- Closes the floor of an equipment cabinet between its end rail and a removable tray.
- Datum: the end rail's inner face, and the underside of the rails.
- The two side rails' inner faces are 638.4 mm apart. All three rails are steel tube, 38.1 mm high with 2 mm walls and 3 mm corner radii.
- The tray's edge lies 211.9 mm from the end rail. It is raised into place from below, and its top ends 1 mm under the rails.
- Two steel lugs, 4.8 mm thick and 30 mm wide, reach 42 mm in from the end rail, 170 mm each side of the middle. Their tops are 3 mm above the rails' underside.
- Each lug is pushed up with 150 N, 27 mm from the rail.
- Number needed: 120 a year.

A flat rectangle is enough here, laser-cut from DC01. It measures 210.9 x 638.4 mm, so it meets three rails and stops 1 mm short of the tray's edge. The rest of the floor stays open until the tray goes in.

It lies 3 mm above the rails' underside. That is where the tubes' corner radii end and a flat face for the weld begins. It is also the height of the lugs' tops, so each lug can be welded to the sheet as well as to the rail. The sheet then helps to hold the lug against its 150 N x 27 mm = 4 N m.

At 1.9 mm it is about as thick as the tube walls, so both sides of the weld take the same heat. The cut edges are broken by 0.3 mm, because hands reach over the free edge.

CAD program (build123d, mm):

```python
"""Floor end. x = 0 is the end rail's inner face, and the sheet runs toward -x; z = 0 is the sheet's underside, 3 mm above the rails' underside."""

from build123d import *

SKIN_T = 1.9
TUBE = 38.1
TUBE_WIDE = 50.8
EDGE_BREAK = 0.3  # on the cut edges of what is too long for the tumbler
TABLE_X = 625
TABLE_Y = 370
INNER_X, INNER_Y = TABLE_X - TUBE, TABLE_Y - TUBE_WIDE  # from the cabinet's middle to the inner faces of the end and side rails
TRAY_X = 375


def break_edges(sheet, t, edge, dress=chamfer):
    """Breaks a sheet's cut edges on both faces; with no edge it stays as the laser leaves it. Holes for screws and clinch nuts stay square."""
    sides = {}
    for face in sheet.faces():
        for rim in face.edges():
            sides.setdefault(rim, []).append(face)
    sharp = [rim for rim, faces in sides.items() if faces[0].normal_at(rim @ 0.5).dot(faces[-1].normal_at(rim @ 0.5)) < 0.5]
    if edge:
        dress([rim for rim in sharp if (rim.radius > 10 if rim.is_closed else rim.length > 2 * t or rim.geom_type == GeomType.CIRCLE)], edge)


edge = EDGE_BREAK

with BuildPart() as floor:
    with BuildSketch():
        Rectangle(INNER_X - TRAY_X - 1, 2 * INNER_Y, align=(Align.MAX, Align.CENTER))
    extrude(amount=SKIN_T)
    break_edges(floor, SKIN_T, edge)

result = floor.part
```
